A three-digit powered gripper for a prosthesis wearer needs a body that holds its servo, digits and line roller, and screws to a plate with four 3.5 mm screws at 30 × 30 mm. From the finger axle along the body, and up from the plate: the finger axle is 11.5 mm up and its fingers fill 32 mm of width; the thumb axle is 6 mm back and 57 mm up, its root 17 mm across; an 8 × 8 mm roller on a 4 mm pin, 26 mm long, is 38 mm back and 29.5 mm up; the plate's pattern centres 37 mm back; and the servo's output is 90 mm back and 10.1 mm from the case's rear end, its ears 27 mm up, case 40.4 × 20 mm, ear holes 49.5 × 10 mm. A 2 mm elastic cord, knotted 64.5 mm up behind the thumb's axle, opens the thumb. Both axles are 7 mm with 5 mm flats; lines put up to 640 N on the finger axle at stall, the servo case may reach 50 °C with a 15 × 7 × 3.8 mm cut-out on its side, and ten are built a year.

All the axes have to keep their places under the lines' pull, so one print holds them. It is PLA, 120 × 47 × 67.5 mm, and stands on its base; the thumb's lugs, the bridge and the roller's bosses take supports.

The base is a 23.5 mm block with the servo's window behind and a 33 mm room for the fingers in front, between 7 mm lugs. Two cheeks rise from it and lean in to a bridge that carries the thumb's lugs, 18 mm apart. The lines pass between the cheeks.

Both axles drop into keyhole seats: 7.5 mm round, with a 5.5 mm slot that passes the flats at one angle only. No caps or screws are needed.

Bosses leave 8.4 mm for the roller and keep the lines on it. Its pin goes in from one side, into a blind end. The cut-out has a pocket beside the servo, open below, with a groove for its wires. The plate's pilots are 2.8 mm wide and 14 mm deep.

The model, in CadQuery:

```python
"""Gripper body. x runs back from 3 mm in front of the finger axle, and z up from the plate."""

import cadquery as cq

PLAY = 0.4  # a side, between prints that move
GLUE_GAP = 0.1  # a side, round the steel pins
LEAD_IN = 0.6  # at the mouths of seats and pockets
MOUNT_PILOT = 2.8
HOBBY_SERVO_CL = 40.4  # case length
HOBBY_SERVO_W = 20  # case width
HOBBY_SERVO_EARS = 54.5  # length over the ears
HOBBY_SERVO_HX = 49.5  # pitch of the ear holes along the case
HOBBY_SERVO_HY = 10  # pitch of the ear holes across the case; 0 if one hole an ear
HOBBY_SERVO_DOWN = 26.7  # case bottom below the ears' underside
HOBBY_SERVO_AX = 10.1  # output's axis from the nearer end of the case
SERVO_MID = HOBBY_SERVO_AX - HOBBY_SERVO_CL / 2
SERVO_HOLES = [(SERVO_MID + sx * HOBBY_SERVO_HX / 2, sy * HOBBY_SERVO_HY / 2) for sx in (-1, 1) for sy in (-1, 1)]
SERVO_WINDOW = (HOBBY_SERVO_CL + 0.6, HOBBY_SERVO_W + 0.6)
SERVO_LEAD_Z = 4 - HOBBY_SERVO_DOWN
CUTOUT = (15, 7, 3.8)
SINTERED_BUSH_BORE = 4  # shaft diameter; the bore is E7, so that it turns on an m6 pin
SINTERED_BUSH_L = 8  # length
ROLLER_L = SINTERED_BUSH_L
GUIDE_PIN_D = SINTERED_BUSH_BORE
GUIDE_PIN_L = 26
G_HALF, G_BASE, G_FRONT, G_REAR, G_CORNER = 23.5, 23.5, -7, 113, (98, 10.5)
G_LUG, G_POCKET_X, G_FLOOR, G_NOSE_R, G_BLEND = 7, 14, 10, 7, 0.6
G_CHEEK_X, G_TOP, G_TOP_HALF, G_CHEEK_R = (15, 48), 67.5, 16.8, 13
G_BRIDGE_X, G_BRIDGE_LOW, G_THUMB_LUG = 23, 49, (9, 16)
G_SERVO_AT = (93, 0, 27)
G_ROLLER, G_ROLLER_BOSS, G_THUMB_RETURN_Z = (41, 29.5), 11, 64.5  # all lines run over one roller
G_CHEEK_BLEND, G_LUG_BLEND = 1.2, 1
G_MOUNT_AT, G_MOUNT_PITCH = 40, 30  # four holes in the underside take 3.5 mm screws from a wrist plate or a bench
G_STRAP_SLOT = (88, 12, 2.4, 10)
G_CUTOUT_AT, G_WIRE_WAY = (81, 5.5), (3, 8)  # x, z of the cut-out's lead end; width and height of the groove for its leads
AXLE_D, AXLE_FLATS, AXLE_STUB = 7, 5, 4  # the flats pass the lugs' slots only at the fitting angle
G_ROOT = (3, 11.5)
CORD_HOLE = 2.6
G_THUMB_ROOT = (9, 57)
G_THUMB_D = 17


def nearest(x, y, z):
    return cq.selectors.NearestToPointSelector((x, y, z))


x0, x1 = G_CHEEK_X
sx, _, sz = G_SERVO_AT

# the base, with its rear corners cut off
body = (
    cq.Workplane("XY")
    .polyline([(G_FRONT, -G_HALF), (G_CORNER[0], -G_HALF), (G_REAR, -G_CORNER[1]), (G_REAR, G_CORNER[1]), (G_CORNER[0], G_HALF), (G_FRONT, G_HALF)])
    .close()
    .extrude(G_BASE)
    .edges("|Z and (not <X)")
    .fillet(2)
    .edges("|Y and <X")
    .fillet(G_NOSE_R)
    .edges("not |Z")
    .filter(lambda e: abs(e.Center().y) > 1)
    .chamfer(G_BLEND)
)

# the cheeks lean in
foot = G_HALF - G_BLEND - 0.2
lean = (
    cq.Workplane("YZ")
    .polyline([(-foot, 0), (foot, 0), (foot, G_BASE - 2), (G_TOP_HALF, G_TOP + 1), (-G_TOP_HALF, G_TOP + 1), (-foot, G_BASE - 2)])
    .close()
    .extrude(G_REAR)
)
cheeks = (
    cq.Workplane("XZ")
    .polyline([(x0 - 8, G_FLOOR), (x1 - 3.2, G_FLOOR), (x1 + 2, G_TOP), (x0, G_TOP), (x0, G_BASE - 0.3), (x0 - 8, G_BASE - 0.3)])
    .close()
    .extrude(G_HALF, both=True)
    .edges(nearest(x1 + 2, 0, G_TOP))
    .fillet(G_CHEEK_R)
    .edges(nearest(x0, 0, G_BASE - 0.3))
    .fillet(7)
    .intersect(lean)
    .edges()
    .filter(lambda e: e.Center().z > G_BASE - 1 and abs(e.Center().y) > 1)
    .fillet(G_CHEEK_BLEND)
)
body = body.union(cheeks)

# the room for the fingers
body = body.cut(
    cq.Workplane("XY", origin=(G_POCKET_X - 40, 0, 0))
    .box(40, 2 * (G_HALF - G_LUG), G_BASE + 10, centered=(False, True, False))
)

# the way between the cheeks, under the bridge
body = body.cut(
    cq.Workplane("XZ")
    .polyline([(0, G_FLOOR), (x1 - 6, G_FLOOR), (x1 + 4, G_BASE + 1), (x1 + 4, G_TOP + 1), (G_BRIDGE_X, G_TOP + 1), (G_BRIDGE_X, G_BRIDGE_LOW), (0, G_BRIDGE_LOW)])
    .close()
    .extrude(G_THUMB_LUG[0] - 0.5, both=True)
)

# seat for the servo's ears
body = body.union(
    cq.Workplane("XY", origin=(sx + SERVO_MID, 0, G_FLOOR))
    .rect(HOBBY_SERVO_EARS + 2.5, HOBBY_SERVO_W - 1)
    .extrude(sz - G_FLOOR)
    .edges("|Z")
    .fillet(1)
)

# lugs for the thumb
inner, outer = G_THUMB_LUG
lug = (
    cq.Workplane("XZ", origin=(0, outer, 0))
    .polyline([(0.5, G_BRIDGE_LOW), (x0 + 3, G_BRIDGE_LOW - 2), (x0 + 3, G_TOP), (0.5, G_TOP)])
    .close()
    .extrude(outer - inner)
    .edges(nearest(0.5, (inner + outer) / 2, G_BRIDGE_LOW))
    .fillet(4)
    .edges(nearest(0.5, (inner + outer) / 2, G_TOP))
    .fillet(8)
    .edges(">Y")
    .filter(lambda e: e.Center().x < x0)
    .fillet(G_LUG_BLEND)
)
body = body.union(lug).union(lug.mirror("XZ"))
body = body.cut(
    cq.Workplane("XZ").moveTo(*G_THUMB_ROOT).circle(G_THUMB_D / 2 + 1).extrude(inner, both=True)
)

for (x, z), half in ((G_ROOT, G_HALF - G_LUG), (G_THUMB_ROOT, inner)):  # keyhole seats for the axles
    body = body.cut(
        cq.Workplane("XZ", origin=(x, 0, z))
        .circle(AXLE_D / 2 + 0.25)
        .extrude(half + AXLE_STUB, both=True)
        .moveTo(-15 / 2, 0)
        .rect(15, AXLE_FLATS + 0.5)
        .extrude(half + AXLE_STUB, both=True)
    )

body = body.cut(cq.Workplane("XY").moveTo(sx + SERVO_MID, 0).rect(*SERVO_WINDOW).extrude(sz))
# notch for the lead
body = body.cut(cq.Workplane("XY").moveTo(sx + HOBBY_SERVO_AX, 0).rect(5, 5).extrude(sz))

# the window's lead-in
mouth, deep = SERVO_WINDOW[1] / 2 + LEAD_IN, LEAD_IN + 0.2
body = body.cut(
    cq.Workplane("YZ", origin=(sx + SERVO_MID, 0, G_BASE))
    .polyline([(-mouth, 0), (mouth, 0), (mouth - deep, -deep), (deep - mouth, -deep)])
    .close()
    .extrude(SERVO_WINDOW[0] / 2, both=True)
)

body = body.cut(
    cq.Workplane("XY", origin=(G_MOUNT_AT, 0, 0))
    .rarray(G_MOUNT_PITCH, G_MOUNT_PITCH, 2, 2)
    .circle(MOUNT_PILOT / 2)
    .extrude(14)
)

# the lead lies in a groove under the rear wall
body = body.cut(
    cq.Workplane("YZ", origin=(sx, 0, 0))
    .slot2D(2 * (sz + SERVO_LEAD_Z + 0.7) + 5, 5, 90)
    .extrude(G_REAR - sx)
)

# pocket for the cut-out, open to the underside
(x, z), wall, end = G_CUTOUT_AT, SERVO_WINDOW[1] / 2, sx + SERVO_MID + SERVO_WINDOW[0] / 2
body = body.cut(
    cq.Workplane("XY", origin=(x - CUTOUT[0] - PLAY, 0, 0))
    .box(CUTOUT[0] + 2 * PLAY, HOBBY_SERVO_W / 2 + CUTOUT[2] + PLAY, z + CUTOUT[1] / 2 + PLAY, centered=False)
)

# its leads run round the servo's corner
body = body.cut(
    cq.Workplane("XY")
    .polyline([(x, 0), (x, wall + G_WIRE_WAY[0]), (end + G_WIRE_WAY[0], wall + G_WIRE_WAY[0]), (end + G_WIRE_WAY[0], 0)])
    .close()
    .extrude(G_WIRE_WAY[1])
    .edges("|Z and >X and >Y")
    .fillet(G_WIRE_WAY[0])
)

body = body.cut(
    cq.Workplane("XY", origin=G_SERVO_AT).pushPoints(SERVO_HOLES).circle(MOUNT_PILOT / 2).extrude(-12)
)

x, z, width, high = G_STRAP_SLOT
slot = cq.Workplane("XZ", origin=(x, G_HALF, z)).rect(width, high).extrude(6)
body = body.cut(slot).cut(slot.mirror("XZ"))
# the slots open to the underside, for a cable tie round each wall
body = body.cut(
    cq.Workplane("XY")
    .pushPoints([(x, hand * (G_HALF - 4.5)) for hand in (-1, 1)])
    .rect(width, 3)
    .extrude(z)
)

# bosses that keep the lines on the roller
x, z = G_ROLLER
boss = (
    cq.Workplane("XZ", origin=(x, G_THUMB_LUG[0], z))
    .circle(G_ROLLER_BOSS / 2)
    .extrude(G_THUMB_LUG[0] - ROLLER_L / 2 - 0.2)
)
body = body.union(boss).union(boss.mirror("XZ"))

pin_hole = GUIDE_PIN_D + 2 * GLUE_GAP
body = body.cut(  # blind from the far side
    cq.Workplane("XZ", origin=(x, G_HALF, z)).circle(pin_hole / 2).extrude(G_HALF + GUIDE_PIN_L / 2)
)
body = body.cut(
    cq.Workplane("ZX", origin=(x, G_HALF - 2.2, z)).circle(pin_hole / 2).extrude(2, taper=-35)
)
body = body.cut(
    cq.Workplane("YZ", origin=(x0 - 1, 0, G_THUMB_RETURN_Z))
    .circle(CORD_HOLE / 2)
    .extrude(G_BRIDGE_X - x0 + 2)
)

result = body
```
